Needed: the inner end of a drone's folding arm, 1,200 a year. Measure from the pivot axis, X outward, Z up; in flight the arm rises 3°, but its tube and rotor are placed here as if it lay level.

- The pivot is 6 mm, in two bushes 8 mm outside and 8 mm long. The fork is 42 mm wide, with a 1 mm friction washer each side.
- The arm is a 40 × 30 mm tube, 1.8 mm sides, 1.2 mm top and bottom, centred 26 mm above the pivot and starting at X 6.5. Each side has 4.5 mm screw holes at X 19 and X 38, at mid-height.
- Rotor lift is 85 N at X 482. It is stopped by an upright face at X −7, which ends at Z 40 and has a 22 mm wide window up to Z 34.
- A latch hook closes on an outer face at X −2.6, Z 47.5 to 55, leaning 3° inward. The space behind it begins at X −10.
- After 35° of folding the arm must rest on a 9 mm buffer, 14 mm from the pivot and 30° inboard of plumb. Arm weight: 5.4 N m.
- A 12 mm cable conduit slides through. It comes out of the window centred at Z 22.

Pivot lug, stop face, latch lip, heel and tube joint all lie in one side view. At 1,200 a year that profile is worth extruding in 6061-T6. Each piece is sawn 2 mm over width, then milled on both sides to 40 mm within ±0.02 mm, since the friction washers depend on it.

Lift gives 85 N × 482 mm = 41 N m. The stop face begins 30 mm up, so contact centres near 35 mm and carries 1.2 kN. It leans 3° in the profile and lands flat on the upright block.

Milling leaves two blades, 5 mm thick, 27.3 mm high and 40 mm long, which slide into the tube with 0.15 mm of play at each face. At the shoulder 40 N m gives about 33 MPa. Four M4 threads and glue hold them.

The lug has a 6.5 mm radius round an 8 mm reamed bore. Below it the heel meets the buffer at 35°; 5.4 N m on 14 mm is at most 390 N. A 20 mm bore, countersunk inboard, lets the conduit slide.

The model, in build123d:

```python
"""Arm root, drawn with the arm level: the pivot's axis is Y, and in flight the part is turned 3° up about it."""

import math
from collections import namedtuple
from build123d import *

PITCH = {2.5: 0.45, 3: 0.5, 4: 0.7, 5: 0.8}
LEAD_IN = 0.4
RISE, FOLD = 3, 35
STOP_X = -7
BUFFER_D = 9
BUFFER_ANGLE = 30
HEEL_OUTLINE = [(0, 0), (-3, -5), (2, -8.5), (BUFFER_D / 2, -12), (BUFFER_D / 2, -17, 1), (8.5, -17, 2), (9.5, -6, 3), (5.5, -1)]  # as it lands on the buffer, which lies on -Z
LUG_R, STOP_Z, LIP_X, LIP_FOOT, LIP_Z, LIP_R = 6.5, 30, 0, 43, 52, 1
BUSH_D = 8
BLADE_L, BLADE_T, BLADE_PLAY = 40, 5, 0.15  # two blades of the root reach into the arm
ROOT_SCREW_X, ROOT_BORE = (19, 38), 20
ARM_W = 40
ARM_H = 30
ARM_Z = 26
ARM_SKIN, ARM_SIDE = 1.2, 1.8  # walls
UP = (Align.CENTER, Align.CENTER, Align.MIN)
SIDES = (-1, 1)
Bore = namedtuple("Bore", "at along d depth tap thread ream pitch sink", defaults=(0, 0, False, 0, 0))


def sin(degrees):
    return math.sin(math.radians(degrees))


def cos(degrees):
    return math.cos(math.radians(degrees))


def tan(degrees):
    return math.tan(math.radians(degrees))


def turned(x, y, degrees):
    return x * cos(degrees) - y * sin(degrees), x * sin(degrees) + y * cos(degrees)


def facing(at, along):
    return Plane(at, z_dir=along).location


def tapped(at, along, size, thread, through=False):
    """A metric tapped hole; a blind one is drilled three pitches deeper than its thread."""
    return Bore(at, along, size - PITCH[size], thread + (0.5 if through else 3 * PITCH[size]), size, thread)


def led_in(*bores):
    """The same holes, with a chamfer at the mouth."""
    return [hole._replace(sink=max(hole.d, hole.tap) + 2 * LEAD_IN) for hole in bores]


def drill(bores):
    """Cuts drilled, reamed and tapped holes into the part that is being built."""
    with BuildPart() as holes:
        for hole in bores:
            with Locations(facing(hole.at, hole.along)):
                Cylinder(hole.d / 2, hole.depth, align=UP)
                with Locations((0, 0, hole.depth)):
                    Cone(hole.d / 2, 0, hole.d / 2 / tan(59), align=UP)
                if hole.tap:
                    Cylinder(hole.tap / 2, hole.thread, align=UP)
                if hole.sink:
                    Cone(hole.sink / 2, 0, hole.sink / 2, align=UP)
    add(holes.part, mode=Mode.SUBTRACT)


def outline(points, plane=Plane.XY):
    """A closed sketch through (x, y) or (x, y, corner radius)."""
    with BuildSketch(plane) as sketch:
        Polygon(*[p[:2] for p in points], align=None)
        for x, y, radius in (p for p in points if len(p) == 3):
            fillet(sketch.vertices().sort_by_distance((x, y, 0))[0], radius)
    return sketch.sketch


BLADE_Y, BLADE_H = ARM_W / 2 - ARM_SIDE - BLADE_PLAY, ARM_H - 2 * ARM_SKIN - 2 * BLADE_PLAY
ROOT_BORES = [*led_in(Bore((0, ARM_W / 2, 0), (0, -1, 0), BUSH_D, ARM_W + 1, ream=True)), Bore((-LUG_R, 0, ARM_Z), (1, 0, 0), ROOT_BORE, 2 * LUG_R + 1, sink=ROOT_BORE + 4)]
ROOT_BORES += [tapped((x, s * BLADE_Y, ARM_Z), (0, -s, 0), 4, BLADE_T + 1.5, True) for x in ROOT_SCREW_X for s in SIDES]


def root_sketch():
    """Side view of the root: lug, stop face, the lip that the latch hooks, the heel and the blades."""
    with BuildSketch() as sketch:
        Circle(LUG_R)
        add(outline([(0, 0), (LUG_R, 0), (LUG_R, LIP_FOOT, 1), (LIP_X, LIP_FOOT, 2), (LIP_X, LIP_Z, LIP_R), (*turned(STOP_X, LIP_Z - 0.3, -RISE), 2.5),
                     turned(STOP_X, STOP_Z, -RISE), (-LUG_R, 0)]))
        add(outline([(*turned(x, z, FOLD - RISE - BUFFER_ANGLE), *radius) for x, z, *radius in HEEL_OUTLINE]))
        with Locations((LUG_R, ARM_Z)):
            Rectangle(BLADE_L, BLADE_H, align=(Align.MIN, Align.CENTER))
        chamfer(sketch.vertices().group_by(Axis.X)[-1], 1)
    return sketch.sketch


with BuildPart() as root:
    with BuildSketch(Plane.XZ):
        add(root_sketch())
    extrude(amount=ARM_W / 2, both=True)
    with BuildSketch(Plane.YZ.offset(LUG_R)):
        with Locations((0, ARM_Z)):
            Rectangle(ARM_W, ARM_H)
        with Locations(*[(s * (BLADE_Y - BLADE_T / 2), ARM_Z) for s in SIDES]):
            Rectangle(BLADE_T, ARM_H, mode=Mode.SUBTRACT)
    extrude(amount=BLADE_L, mode=Mode.SUBTRACT)
    drill(ROOT_BORES)

result = root.part
```
